- Use: the floor on which a spray drone's battery is strapped, on top of its plastic tank.
- Datum: tank centre, z = 0 on the bay's floor, nose at -y.
- Bay: walls at x = ±112 and y = 146, open toward the nose.
- Fixings: M4 threads at (-33, 132), (33, 132) and (0, -167), under spacers 8 mm across and 3 mm high. Shrinkage scatters them by up to 1.2 mm.
- Support: twelve 10 mm rubber pads, 3 mm high, at x = -98, 0, 98 and y = -128, -40, 50, 125.
- Battery: 180 x 260 mm, 7 kg, 206 N at 3 g, held by 25 mm webbing that passes underneath.
- Hands, webbing and the soft pack rub on it at every swap.
- Spray and rain.
- 3,000 a year.

Twelve pads support the pack's 206 N at short spans, so 1.5 mm of 6061-T6 is enough. The plate is 216 mm wide and runs from y = -145 to 140, clear of the bay's walls. A tongue reaches forward to the third fixing, so all three screws lie outside the pack.

The threads scatter, so only one hole is round. The second is slotted by 2 mm across the tank and the tongue's by 8 mm along it.

Fifteen slots, 28 x 3 mm, take the webbing at three places along the pack. The spacers leave 3 mm under the plate for it. Eighteen slanted slots let air and water through and save about 27 g.

Laser cutting makes this outline without tooling, but leaves sharp edges that would cut webbing and pack. The outline and all slots but those of the screws are therefore chamfered 0.3 mm on both faces. Then the plate is anodised.

CAD program (CadQuery, mm):

```python
"""Battery plate. z = 0 on its underside, 3 mm above the bay's floor."""

import cadquery as cq

M4_CLEAR = 4.5
TRAY_T, TRAY_HALF, TRAY_FRONT, TRAY_BACK, TONGUE_HALF, TONGUE_END = 1.5, 108, -145, 140, 34, -182
TRAY_SCREWS, THUMB_SCREW = [(-33, 132), (33, 132)], (0, -167)  # behind and before the pack, clear of its straps
TRAY_SLOTS = (2, 8)  # travel of the second screw and of the thumb screw, for the tank's shrinkage
TRAY_EDGE = 0.3  # chamfer round the outline and the slots, on both faces
VENT_SLOTS, VENT_PITCH, VENT_SLOT, VENT_ANGLE = 9, 19, (54, 7), 35
STRAP_SLOT, STRAP_YS = (28, 3), (-85, 5, 95)

half = [(TONGUE_HALF - 14, TONGUE_END), (TONGUE_HALF, TRAY_FRONT), (TRAY_HALF, TRAY_FRONT), (TRAY_HALF, TRAY_BACK)]
plate = (
    cq.Workplane("XY")
    .polyline(half + [(-x, y) for x, y in reversed(half)])
    .close()
    .extrude(TRAY_T)
    .edges("|Z")
    .fillet(10)
)
for side in (1, -1):
    vents = (
        cq.Workplane("XY", origin=(side * 45, -5, 0))
        .rarray(1, VENT_PITCH, 1, VENT_SLOTS)
        .slot2D(*VENT_SLOT, side * VENT_ANGLE)
        .extrude(TRAY_T)
    )
    plate = plate.cut(vents)
straps = (
    cq.Workplane("XY")
    .pushPoints([(x, y) for x in (-98, -88, 0, 88, 98) for y in STRAP_YS])
    .slot2D(*STRAP_SLOT, 90)  # for 25 mm battery straps
    .extrude(TRAY_T)
)
plate = plate.cut(straps)

# What hand, pack and straps meet on a face of the battery plate: all contours but the screw holes.
plate = plate.faces("|Z").edges().chamfer(TRAY_EDGE)

plate = plate.cut(cq.Workplane("XY").pushPoints(TRAY_SCREWS[:1]).circle(M4_CLEAR / 2).extrude(TRAY_T))
for place, travel, turn in zip((TRAY_SCREWS[1], THUMB_SCREW), TRAY_SLOTS, (0, 90)):
    plate = plate.cut(
        cq.Workplane("XY").pushPoints([place]).slot2D(travel + M4_CLEAR, M4_CLEAR, turn).extrude(TRAY_T)
    )

result = plate
```
